Four folding arms, a circuit board and a battery are carried by this middle shell of a toy quadcopter, needed 100,000 times a year. From the floor under the rotors' centre (nose −y, z up), the arms' hubs, 11.6 mm wide with bores that widen from 5 mm at the bottom to 5.17 mm at the top, lie at x ±46.1, y ±55 between z 13.1 and 21.1 and turn 120° toward the waist from 30° off the cross axis; the lower shell meets the frame at z 13 and receives each pivot at z 11.8, the board has 1.6 mm holes at x ±15, y −9.5 and 6 with its underside at z 26, and the battery, 28.4 wide with its top at z 14.8, enters at the tail, y 72. A key on the battery's top, 1 mm wide and 1.2 mm high, runs at x −8.5, and its plug lies loose in the lower shell at x −6, y −18.25 to −13.25, with its top at z 13.0, and must not lift out. At the nose a camera ball, 15.8 mm across, tilts 80° down about an axis at y −64, z 10.65, on pins in the lower shell whose seats the frame closes at z 13. A leaf spring holds each arm open or folded; its eye, a slot of 7.1 × 1.7 mm with its top at z 20.9, is pressed onto the frame at x ±32.4, y ±42.2. A knock of 8 N at a rotor, 38 mm from its pivot, must not damage the open stop, and a 2.4 N switch is pressed on the board at x 0, y 11.7.

The frame must guide four hinges and stay light, so it is an injection-moulded ABS shell with 1 mm walls and large windows in its deck.

Each hinge post hangs from the fork's roof at z 21.2 and is 4.85 mm across at its tip. It is cored 1.35 mm for a screw from below, so the lower shell holds its free end.

The open stop ends only 5.8 mm from the pivot. The knock puts 8 × 38/5.8 = 52 N on it, so it is a solid jamb, joined to the post by a web and carried down as a tenon into the lower shell.

Four 3 mm bosses hold the board. A fifth post at y 10.2 stands 1.5 mm from the switch's axis and bears the push.

Two rails end at z 15.0, which is 0.2 mm above the battery, and keep it down along nearly its whole length. The posts and ribs have 0.6° of draft and leave the mould along z.

CAD program (build123d, mm):

```python
"""Frame."""

import math
from functools import cache
from itertools import product as pairs
from build123d import *

WALL = 1.0
RIB_T = 1.1
DRAFT, RIB_DRAFT = 1.5, 0.6
GAP = 0.1
LEAD_IN = 0.3
RUN_PLAY = 0.15
PILOT_D = 1.1
BOSS_D = 3
PILOT_DEPTH = 5
BIG_PILOT_D = 1.35
ROTOR_X, ROTOR_Y = 79, 74
ARM_ANGLE, ARM_LENGTH, FOLD = 30, 38, 120
CORNERS = {"front left": (1, -1), "front right": (-1, -1), "rear left": (1, 1), "rear right": (-1, 1)}
PARTING_Z = 13
DECK_Z = 25.5
WAIST_Z = 22.5
FRONT_Y, TAIL_Y = -62, 72
HULL = [(21, FRONT_Y, 2), (30.4, -52.5, 2), (30.4, -17, 2), (26, -8, 2), (26, 17, 2), (31, 30, 3), (26.6, TAIL_Y, 4)]
WAIST = [(-17, DECK_Z), (-15, WAIST_Z), (13, WAIST_Z), (17, DECK_Z)]
LEDGE_X, LEDGE_SLOPE = 24.5, 15
BUTTON_Z = 33.8
COMB_X, COMB_Y, COMB_SLOTS, COMB_SLOT = 15.2, 23.5, (17, 20), (1.3, 2.4)  # slots that grip the motor's and the light's pair of leads
REST_Y = 10.2
SHOULDER = [(-30, -11.4, 0), (2.2, -8.6, 2), (6.6, -6, 2), (6.6, 6, 2), (2.2, 8.6, 2), (-30, 12, 0)]
TONGUE = [(-28, -5.6, 0), (4.6, -3.4, 3), (4.6, 3.4, 3), (-28, 5.6, 0)]
EAR_Z, FORK_Z, EAVE_Z, SHOULDER_Z, TONGUE_Z, EAVE = 10.6, 21.2, 22.3, 23.5, 24.2, 1.6
EAR_FLOOR = EAR_Z + 1.2
POST_D, COLLAR_D, STOP_END, JAMB_BACK, GUSSET = 5, 7.2, 5.8, -1.6, 0.9
TONGUE_HOLLOW = [(-24, -4, 0), (-4.4, -2.7, 1), (-4.4, 2.7, 1), (-24, 4, 0)]
LEAF_TOP = 20.9
LEAF_L = 15.5
LEAF_ANGLE = 40
KNEE_L = 1.6
NOSE_REACH = 5.2
NOTCH_ANGLE = 180 - FOLD / 2
KEY_W = 1.8
KEY_L = 7.2
KEY_H = 2.8
BEAM_W = 11.6
CAMERA_Y = -64
CHEEK_X0 = 8.3
CHEEK_X1 = 10.9
CHEEK_R = 3.4
LINTEL_Z = 19
FLEX_NOTCH_Z = 23
FLEX_W = 6.6
BATTERY_W = 28.4
BATTERY_Y0 = -12
BATTERY_Z1 = 14.8
BAY_PLAY = 0.2
RAIL_X = 12
RAIL_H = 3
KEY_RIB_X = -8.5
KEY_RIB_SIZE = (1, 20, 1.2)
CHARGER_Z = 8.6
POWER_X = -6
POWER_H = 3.6
POCKET_WALL = 1.25
BOARD_T = 0.8
FLIGHT_Y = -1.5
FLIGHT_Z = 26
FLIGHT_SCREWS = [(side * 15, y) for y in (-8, 7.5) for side in (1, -1)]
FRONT_COMB_Y, REAR_COMB_Y = FLIGHT_Y - COMB_Y, FLIGHT_Y + COMB_Y
DECK_WINDOWS = [[(18, -58, 3), (24, -46, 3), (25.6, FRONT_COMB_Y, 2), (COMB_X, FRONT_COMB_Y, 0.4), (COMB_X, -19, 1), (11.5, -19, 1.5), (11.5, -15, 2)], [(11.5, -11.5, 2), (11.5, 8, 2)],
                [(11.5, 12.5, 2), (11.5, 18.5, 1), (COMB_X, 18.5, 1), (COMB_X, REAR_COMB_Y, 0.4), (22, REAR_COMB_Y, 0.6), (22, 58, 2), (17, 68, 2)]]
WAIST_WINDOW = (18, -13, 23.2, 11, 2)
UP = (Align.CENTER, Align.CENTER, Align.MIN)
CUT = Mode.SUBTRACT


def lean(height, draft=DRAFT):
    return abs(height) * math.tan(math.radians(draft))


def polar(radius, angle):
    return radius * math.cos(math.radians(angle)), radius * math.sin(math.radians(angle))


def both_sides(half):
    return [*half, *((-x, y, r) for x, y, r in reversed(half))]


def oblong(x0, y0, x1, y1, r=0):
    return [(x0, y0, r), (x1, y0, r), (x1, y1, r), (x0, y1, r)]


def centred(x, y, width, length, r=0):
    return oblong(x - width / 2, y - length / 2, x + width / 2, y + length / 2, r)


def plan(corners, inset=0, z=0):
    """The level outline through corners (x, y, radius) at height z, set in all round by inset."""
    if sum(a[0] * b[1] - b[0] * a[1] for a, b in zip(corners, [*corners[1:], corners[0]])) < 0:
        corners = corners[::-1]
    spots, moved = [Vector(x, y) for x, y, _ in corners], []
    for k, (_, _, radius) in enumerate(corners):
        come, go = (spots[k] - spots[k - 1]).normalized(), (spots[(k + 1) % len(spots)] - spots[k]).normalized()
        inward = Vector(-come.Y - go.Y, come.X + go.X) / (1 + come.dot(go))
        moved.append((spots[k] + inward * inset, radius and max(radius - inset * math.copysign(1, come.cross(go).Z), 0.3)))
    with BuildSketch(Plane.XY.offset(z)) as outline:
        Polygon(*((spot.X, spot.Y) for spot, _ in moved), align=None)
        for spot, radius in moved:
            if radius:
                fillet(outline.vertices().sort_by_distance(spot)[0], radius)
    return outline.sketch


def profile(plane, points):
    with BuildSketch(plane) as outline:
        Polygon(*points, align=None)
    return outline.sketch


def block(corners, levels, mode=Mode.ADD):
    """A body on one outline, through levels (z, inset)."""
    loft([plan(corners, inset, z) for z, inset in levels], ruled=True, mode=mode)


def rib(corners, root, tip, mode=Mode.ADD):
    """A rib or a pocket that has the outline at its tip and widens toward its root."""
    block(corners, [(root, -lean(tip - root, RIB_DRAFT)), (tip, 0)], mode)


def post(x, y, d, root, tip, mode=Mode.ADD):
    """A boss or a cored hole that is d across at its tip and widens toward its root."""
    radii = (d / 2 + lean(tip - root, RIB_DRAFT), d / 2)
    with Locations((x, y, min(root, tip))):
        Cone(*(radii if root < tip else radii[::-1]), abs(tip - root), align=UP, mode=mode)


def disc(x, y, d, z0, z1, mode=Mode.ADD):
    with Locations((x, y, min(z0, z1))):
        Cylinder(d / 2, abs(z1 - z0), align=UP, mode=mode)


def lead_in(x, y, d, mouth, inward, size=LEAD_IN):
    """The chamfer at the mouth of a bore that runs up (inward = 1) or down (-1)."""
    radii = (d / 2 + size, d / 2 - size)
    with Locations((x, y, mouth + min(inward, 0) * 2 * size)):
        Cone(*radii[::inward], 2 * size, align=UP, mode=CUT)


def pilot(x, y, mouth, inward, depth=PILOT_DEPTH, d=PILOT_D):
    post(x, y, d - lean(depth, RIB_DRAFT), mouth, mouth + inward * depth, CUT)
    lead_in(x, y, d, mouth, inward, 0.2)


def hand(corner):
    """+1 where the rotor turns anticlockwise; there the shoulder is closed on the arm's +y side."""
    return corner[0] * corner[1]


def arm_place(corner):
    side, end = corner
    heading = end * ARM_ANGLE if side > 0 else 180 - end * ARM_ANGLE
    return Location((side * ROTOR_X, end * ROTOR_Y, 0), (0, 0, heading))


def on_arm(corner, x, y, z):
    return tuple((arm_place(corner) * Pos(x, y, z)).position)


def at_hinge(corner, along, across):
    return on_arm(corner, along - ARM_LENGTH, hand(corner) * across, 0)[:2]


def round_hinge(corner, corners):
    return [(*at_hinge(corner, along, across), r) for along, across, r in corners]


HINGES = [at_hinge(corner, 0, 0) for corner in CORNERS.values()]
LEAF_ROOT = Vector(polar(NOSE_REACH, NOTCH_ANGLE)) + Vector(polar(KNEE_L, LEAF_ANGLE + 90)) - Vector(polar(LEAF_L, LEAF_ANGLE))
EYE = LEAF_ROOT - Vector((KEY_L - KEY_W) / 2, 0)
ABOVE_ROOF = BUTTON_Z + 2


@cache
def frame_body(inset):
    """Hull and shoulders above the parting, set in by inset."""
    with BuildPart() as body:
        block(both_sides(HULL), [(PARTING_Z, inset), (DECK_Z - inset, inset + lean(DECK_Z - inset - PARTING_Z))])
        dip = [(y + math.copysign(inset / 2, y), z - inset) for y, z in WAIST]
        extrude(profile(Plane.YZ, [*dip, (dip[-1][0], ABOVE_ROOF), (dip[0][0], ABOVE_ROOF)]), amount=40, both=True, mode=CUT)
        for side in (1, -1):
            ledge = [(side * LEDGE_X, DECK_Z - inset), (side * 40, DECK_Z - inset - lean(40 - LEDGE_X, LEDGE_SLOPE)), (side * 40, ABOVE_ROOF), (side * LEDGE_X, ABOVE_ROOF)]
            extrude(profile(Plane.XZ, ledge), amount=80, dir=(0, 1, 0), mode=CUT)
        for corner in CORNERS.values():
            eave = inset + lean(EAVE_Z - PARTING_Z, RIB_DRAFT)
            block(round_hinge(corner, SHOULDER), [(PARTING_Z, inset), (EAVE_Z - inset * 0.8, eave), (SHOULDER_Z - inset * 1.2, eave + EAVE - inset * 0.5)])
    return body.part


def fork_opening(corner):
    """The room that the beam sweeps, from its open stop to its folded one."""
    half = BEAM_W / 2
    x, y = polar(half, 270 - FOLD)
    far_x, far_y = polar(17, -FOLD)
    sweep_plan = [(10, 9, 0), (STOP_END, 9, 0), (STOP_END, half, 0), (0, half, 0), (x, y, 0), (x + far_x, y + far_y, 0), (10, y + far_y, 0)]
    draft = lean(FORK_Z - PARTING_Z, RIB_DRAFT)
    block(round_hinge(corner, sweep_plan), [(PARTING_Z, 0), (FORK_Z - GUSSET, draft), (FORK_Z, draft + GUSSET)])


BAY_X = BATTERY_W / 2 + BAY_PLAY
BAY_Z = BATTERY_Z1 + BAY_PLAY
PLUG_Y1 = BATTERY_Y0 - POCKET_WALL
POWER_Z = CHARGER_Z + BOARD_T + POWER_H / 2
CAMERA_NOTCH = oblong(-CHEEK_X0, CAMERA_Y - 6, CHEEK_X0, CAMERA_Y + 6.5)
FLEX_NOTCH = oblong(-FLEX_W / 2 - 0.4, CAMERA_Y - 6, FLEX_W / 2 + 0.4, CAMERA_Y + 6.5)
BAY_MOUTH = oblong(-BAY_X, TAIL_Y - 3, BAY_X, TAIL_Y + 3)


def cheek(side):
    return oblong(side * (CHEEK_X0 - 0.2), CAMERA_Y - CHEEK_R, side * CHEEK_X1, FRONT_Y + 0.7)


def tongue_hollow(corner, rise=0):
    block(round_hinge(corner, TONGUE_HOLLOW), [(FORK_Z, 0), (TONGUE_Z - RIB_T + rise, 0.1)])


def bay_mouth():
    """The notch in the tail wall, with a lead-in, and the groove for the key on the battery's lid."""
    width, _, height = KEY_RIB_SIZE
    rib(BAY_MOUTH, PARTING_Z, BAY_Z)
    extrude(profile(Plane.YZ, [(TAIL_Y - 0.8, BAY_Z), (TAIL_Y + 0.8, BAY_Z), (TAIL_Y + 0.8, BAY_Z + 0.8)]), amount=BAY_X, both=True)
    rib(centred(KEY_RIB_X, TAIL_Y, width + 4 * BAY_PLAY, 6), PARTING_Z, BAY_Z + height)


def rail_relief(side, mode=Mode.ADD):
    """Under the rear window the rail is a low bar."""
    block(oblong(side * (RAIL_X - 2), 18, side * (RAIL_X + 2.4), 68.5), [(BAY_Z + RAIL_H, lean(DECK_Z - BAY_Z - RAIL_H, 3)), (DECK_Z + 0.5, 0)], mode)


with BuildPart() as frame:
    add(frame_body(0))
    with BuildPart():
        for corner in CORNERS.values():
            block(round_hinge(corner, TONGUE), [(SHOULDER_Z - 0.2, 0), (TONGUE_Z, 0.4)])
        for side in (1, -1):
            block(cheek(side), [(PARTING_Z, 0), (PARTING_Z + 3, 0.2)])
    with BuildPart(mode=CUT):
        add(frame_body(WALL))
        for corner in CORNERS.values():
            tongue_hollow(corner)
        with BuildPart(mode=CUT):
            for corner in CORNERS.values():  # pad of the detent leaf, the solid jamb that is the open stop, and the web that ties it to the post
                rib(round_hinge(corner, centred(EYE.X, EYE.Y, KEY_L + 0.8, KEY_W + 0.8, 1.2)), DECK_Z, LEAF_TOP)
                rib(round_hinge(corner, [(JAMB_BACK, BEAM_W / 2 + 0.2, 0), (0.6, BEAM_W / 2 + 0.2, 0), (1.4, BEAM_W / 2 - 0.3, 0), (7, BEAM_W / 2 - 0.3, 0), (7, 10, 0), (JAMB_BACK, 10, 0)]), DECK_Z, PARTING_Z - 1)
                rib(round_hinge(corner, oblong(-2.5, -1.5, 7, 10)), DECK_Z, FORK_Z)
            for side in (1, -1):  # rails that hold the battery down and the leads off it, from the mouth to its nose
                rib(oblong(side * RAIL_X, BATTERY_Y0 + 1, side * (RAIL_X + WALL), TAIL_Y), DECK_Z, BAY_Z)
    with BuildPart(mode=CUT):
        for corner in CORNERS.values():
            fork_opening(corner)
        for window in DECK_WINDOWS:
            extrude(plan(both_sides(window), z=WAIST_Z - 2), amount=6)
        for side in (1, -1):
            rail_relief(side)
            x0, y0, x1, y1, radius = WAIST_WINDOW
            extrude(plan(oblong(side * x0, y0, side * x1, y1, radius), z=WAIST_Z - 2), amount=3)
        for (side, end), x in pairs(CORNERS.values(), COMB_SLOTS):
            extrude(plan(centred(side * x, FLIGHT_Y + end * COMB_Y, COMB_SLOT[0], 2 * COMB_SLOT[1], 0.5), z=DECK_Z - 2), amount=3)
        rib(CAMERA_NOTCH, PARTING_Z, LINTEL_Z)
        rib(FLEX_NOTCH, PARTING_Z, FLEX_NOTCH_Z)
        bay_mouth()
    for corner in CORNERS.values():  # tenon by which the jamb's foot bears on the rim of the belly's ear
        with BuildPart():
            block(round_hinge(corner, SHOULDER), [(EAR_FLOOR + GAP, WALL + 0.3 + GAP), (PARTING_Z, WALL + 2 * GAP)])
            rib(round_hinge(corner, oblong(JAMB_BACK, BEAM_W / 2 + 0.25, 3, 10)), PARTING_Z, EAR_FLOOR, Mode.INTERSECT)
    with BuildPart():  # hinge posts, keys of the leaves, bosses of the flight board
        with Locations(*HINGES):
            disc(0, 0, COLLAR_D, FORK_Z, SHOULDER_Z - WALL / 2)
            post(0, 0, POST_D - RUN_PLAY, FORK_Z, EAR_FLOOR + LEAD_IN)
            with Locations((0, 0, EAR_FLOOR)):
                Cone((POST_D - RUN_PLAY) / 2 - LEAD_IN, (POST_D - RUN_PLAY) / 2, LEAD_IN, align=UP)
            pilot(0, 0, EAR_FLOOR, 1, FORK_Z - EAR_FLOOR, BIG_PILOT_D)
        for corner in CORNERS.values():
            with BuildSketch(Plane.XY.offset(LEAF_TOP)):
                with Locations(at_hinge(corner, EYE.X, EYE.Y)):
                    SlotOverall(KEY_L, KEY_W, rotation=hand(corner) * ARM_ANGLE)
            extrude(amount=-KEY_H)
        with Locations(*FLIGHT_SCREWS):
            post(0, FLIGHT_Y, BOSS_D, WAIST_Z - WALL / 2, FLIGHT_Z)
        post(0, REST_Y, 2.4, WAIST_Z - WALL / 2, FLIGHT_Z)  # bears the push on the switch
        post(POWER_X, PLUG_Y1 - 0.7, 1.6, WAIST_Z - WALL / 2, POWER_Z + POWER_H / 2 + RUN_PLAY)  # keeps the battery plug in its pocket
    with Locations(*FLIGHT_SCREWS):
        pilot(0, FLIGHT_Y, FLIGHT_Z, -1, FLIGHT_Z - WAIST_Z + WALL)

result = frame.part
```
